Please design the stator sheet of an eight-pole servo motor. The stack is 110 mm long, and the field reaches 333 Hz at top speed.

Datum is the axis, y up. Outside, the stack is shrunk into an aluminium housing with a 130 mm bore, which outgrows it by up to 0.13 mm when hot. A 3 mm pin at the lowest point of that bore stands 1 mm inward and sets the angle. Inside turns a rotor 86.8 mm across, which needs 0.6 mm of clearance. Its magnets span 38° each and give 2.5 mWb a pole. The winding has 24 equally spaced coil sides, each of 70 wires of 0.8 mm with insulation round them; the coils are drawn in through the bore. We build 6,000 motors a year; the number of sheets follows from the thickness you choose.

At 333 Hz the loss in the iron decides the sheet. Eddy loss grows with the square of thickness, so 0.5 mm would have twice that of 0.35 mm. I choose M270-35A at 0.35 mm, 314 sheets a stack or 1.88 million a year, stamped in a progressive die.

The ring is 130.22 mm outside, which keeps 0.09 mm of shrink when hot, and 88 mm inside. Its 24 teeth have parallel sides 5.8 mm apart. A tooth gathers 15/38 of a pole's flux, 0.99 mWb, which makes 1.55 T. Behind the slots 7.6 mm of yoke carries half a pole's flux at 1.5 T. The slots, about 85 mm² each, hold 35 mm² of copper with its insulation. Their mouths are 2.5 mm wide, so the 0.8 mm wires pass a few at a time.

The notch for the pin is 3.2 mm wide and reaches 1.3 mm inside the 130 mm circle. It lies behind a tooth, where the yoke is deeper than behind a slot.

The model, in FreeCAD:

```python
"""Lamination."""

import math
import FreeCAD as App
import Part
from FreeCAD import Vector

BORE_D = 130
SLOTS = 24
SHEET = 0.35
STATOR_SHRINK = 0.22  # the housing outgrows the stack by 0.13 at most
NOTCH_W, NOTCH_DEPTH, NOTCH_R = 3.2, 1.3, 0.3  # behind the lowest tooth: it lines up the sheets, and runs on a pin of the housing
STATOR_D, STATOR_BORE, YOKE, TOOTH, TOOTH_TIP, SLOT_MOUTH = BORE_D + STATOR_SHRINK, 88, 7.5, 5.8, 1.2, 2.5
SLOT_STEP = 360 / SLOTS
SLOT_FROM = STATOR_BORE / 2 + TOOTH_TIP
SLOT_SLOPE = math.radians(SLOT_STEP / 2)
SLOT_CENTRE = (BORE_D / 2 - YOKE + TOOTH / 2) / (1 + math.sin(SLOT_SLOPE))  # of its round bottom
SLOT_R = SLOT_CENTRE * math.sin(SLOT_SLOPE) - TOOTH / 2


def slot_half_width(x, inset=0.0):
    return x * math.tan(SLOT_SLOPE) - (TOOTH / 2 + inset) / math.cos(SLOT_SLOPE)


def line(a, b):
    return Part.LineSegment(Vector(*a), Vector(*b)).toShape()


def arc(a, b, c):
    return Part.Arc(Vector(*a), Vector(*b), Vector(*c)).toShape()


def slot_shape(inset, start):
    """A slot on +x between parallel teeth, with a round bottom; open towards the bore."""
    r = SLOT_R - inset
    x, y = SLOT_CENTRE - r * math.sin(SLOT_SLOPE), r * math.cos(SLOT_SLOPE)
    half = slot_half_width(start, inset)
    return [
        line((start, -half, 0), (x, -y, 0)),
        arc((x, -y, 0), (SLOT_CENTRE + r, 0, 0), (x, y, 0)),
        line((x, y, 0), (start, half, 0)),
    ]


# outline with the notch at the bottom
w = NOTCH_W / 2
top = -BORE_D / 2 + NOTCH_DEPTH
rim = -math.sqrt((STATOR_D / 2) ** 2 - w ** 2)
k = NOTCH_R * (1 - math.sqrt(0.5))
outline = Part.Wire([
    arc((w, rim, 0), (0, STATOR_D / 2, 0), (-w, rim, 0)),
    line((-w, rim, 0), (-w, top - NOTCH_R, 0)),
    arc((-w, top - NOTCH_R, 0), (-w + k, top - k, 0), (-w + NOTCH_R, top, 0)),
    line((-w + NOTCH_R, top, 0), (w - NOTCH_R, top, 0)),
    arc((w - NOTCH_R, top, 0), (w - k, top - k, 0), (w, top - NOTCH_R, 0)),
    line((w, top - NOTCH_R, 0), (w, rim, 0)),
])

# one slot with its mouth, and the tip of the tooth that follows it
bore_r = STATOR_BORE / 2
m = SLOT_MOUTH / 2
mouth_x = math.sqrt(bore_r ** 2 - m ** 2)
half = slot_half_width(SLOT_FROM)
step = math.radians(SLOT_STEP)
tip_end = (mouth_x * math.cos(step) + m * math.sin(step), mouth_x * math.sin(step) - m * math.cos(step), 0)
pitch = [
    line((mouth_x, -m, 0), (SLOT_FROM, -m, 0)),
    line((SLOT_FROM, -m, 0), (SLOT_FROM, -half, 0)),
    *slot_shape(0, SLOT_FROM),
    line((SLOT_FROM, half, 0), (SLOT_FROM, m, 0)),
    line((SLOT_FROM, m, 0), (mouth_x, m, 0)),
    arc((mouth_x, m, 0), (bore_r * math.cos(step / 2), bore_r * math.sin(step / 2), 0), tip_end),
]
bore = Part.Wire([
    edge.rotated(Vector(0, 0, 0), Vector(0, 0, 1), (i + 0.5) * SLOT_STEP)
    for i in range(SLOTS)
    for edge in pitch
])

lamination = Part.Face(outline).cut(Part.Face(bore)).extrude(Vector(0, 0, SHEET))

result = lamination
Part.show(result)
```
